Needed: the post that holds a small air gripper by its back on a swinging plate. 300 a year.

Datum: middle of the foot; x to the right, y to the back, z up.

- Plate below: two M4 screws come up through it at x −5.3 and 10.2, y 0, and reach 7.2 mm into the post. The plate's seat has two walls, 15.5 mm right of the datum and 5.4 mm in front, with a 1.6 mm corner.
- Gripper: rear face 31 wide and 38 high, at y −5.4, its axis at z 21.1. It has M4 threads 15 mm above and below the axis, and 3 mm dowel holes at x 5.5, 15 below, and x −5.5, 15 above.
- A thin plate on the right side: two M3 screws at y 0, and at 5 and 13 mm above the gripper's axis.
- At the end of a swing the gripper pushes with about 450 N for a moment, at axis height.

The shock bends the post at its foot: 450 N × 21.1 mm = 9.5 N m. A section of 31 × 10.8 mm has a modulus of 602 mm³, so the stress is only 16 MPa and 6061 is ample. The thickness serves the joint. Each foot screw sits 5.4 mm from the edge and takes 9,500 / 5.4 / 2 = 880 N, well within an M4.

The post is as wide as the gripper and 40.1 mm high, level with its top. Rounded corners of 1.6 mm match the seat.

The gripper's screws pass right through from behind, so it comes off without moving the post. Two dowels, pressed 4.5 mm deep on a diagonal, bring it back to the same place. The foot's threads are 8.5 mm deep.

It is milled from flat bar standing on end, then drilled from its foot, front and side.

The model, in build123d:

```python
"""Upright. The origin is the middle of its foot."""

from math import radians, tan
from build123d import *

PITCH = {3: 0.5, 4: 0.7, 5: 0.8}  # metric coarse threads
CLEARANCE = {3: 3.4, 4: 4.5}
POINT = 140
LEAD = 0.3  # lead-in and edge chamfer
DOWEL_D = 3
PRESS = 0.025
DOWEL_TIGHT = DOWEL_D - PRESS
ADAPTER_T = 11.1
GRIP_X, GRIP_W, GRIP_H, GRIP_RISE = -24.7, 31, 38, 31.2  # the gripper's axis, from the plate's swing axis and underside, and its section
UPRIGHT_T, UPRIGHT_CORNER, UPRIGHT_SEAT = 10.8, 1.6, 1
UPRIGHT_FOOT = ADAPTER_T - UPRIGHT_SEAT
UPRIGHT_AXIS = GRIP_RISE - UPRIGHT_FOOT
UPRIGHT_H = UPRIGHT_AXIS + GRIP_H / 2
FOOT_SCREWS_X = (-30, -14.5)  # from the plate's swing axis too
FOOT_THREAD = 8.5
MOUNT_Y, MOUNT_DOWEL_X, MOUNT_DOWEL_DEPTH = 15, 5.5, 4.5  # two M4 and two dowels hold the gripper
PLATE_SCREWS_Y = (5, 13)
PLATE_THREAD = 5.5
DOWN = (Align.CENTER, Align.CENTER, Align.MAX)
CUT = Mode.SUBTRACT
SIDES = (-1, 1)


def point_length(d):
    return d / 2 / tan(radians(POINT / 2))


def entry(at, along):
    """The place where a hole starts, and the way it goes."""
    return Plane(origin=at, z_dir=-Vector(along)).location


def bored(d, depth):
    Cylinder(d / 2, depth, align=DOWN, mode=CUT)


def drilled(d, depth):
    bored(d, depth)
    with Locations((0, 0, -depth)):
        Cone(0, d / 2, point_length(d), align=DOWN, mode=CUT)


def sunk(d, size=LEAD):
    Cone(d / 2, d / 2 + size, size, align=DOWN, mode=CUT)


def tap_drill_depth(size, depth):
    return round(depth + 1.5 * PITCH[size] + 0.1, 2)


def tapped(size, depth, drill_depth=None):
    bored(size, depth)
    drilled(size - PITCH[size], drill_depth or tap_drill_depth(size, depth))


def reamer_drill(d):
    return round(d - 0.2, 1)


def reamed(d, depth):
    bored(d, depth)
    drilled(reamer_drill(d), depth + 0.6)
    sunk(d)


MOUNT_DOWELS = [(side * MOUNT_DOWEL_X, -side * MOUNT_Y) for side in SIDES]


def upright_outline():
    with BuildSketch() as outline:
        RectangleRounded(GRIP_W, UPRIGHT_T, UPRIGHT_CORNER)
    return outline.sketch


with BuildPart() as upright:
    extrude(upright_outline(), amount=UPRIGHT_H)
    chamfer(upright.faces().sort_by(Axis.Z)[-1].edges(), LEAD)
    for side in SIDES:
        with Locations(entry((0, -UPRIGHT_T / 2, UPRIGHT_AXIS + side * MOUNT_Y), (0, 1, 0))):
            bored(CLEARANCE[4], UPRIGHT_T)
    with Locations(*[entry((x, -UPRIGHT_T / 2, UPRIGHT_AXIS + y), (0, 1, 0)) for x, y in MOUNT_DOWELS]):
        reamed(DOWEL_TIGHT, MOUNT_DOWEL_DEPTH)
    with Locations(*[entry((x - GRIP_X, 0, 0), (0, 0, 1)) for x in FOOT_SCREWS_X]):
        tapped(4, FOOT_THREAD)
    with Locations(*[entry((GRIP_W / 2, 0, UPRIGHT_AXIS + y), (-1, 0, 0)) for y in PLATE_SCREWS_Y]):
        tapped(3, PLATE_THREAD)

result = upright.part
```
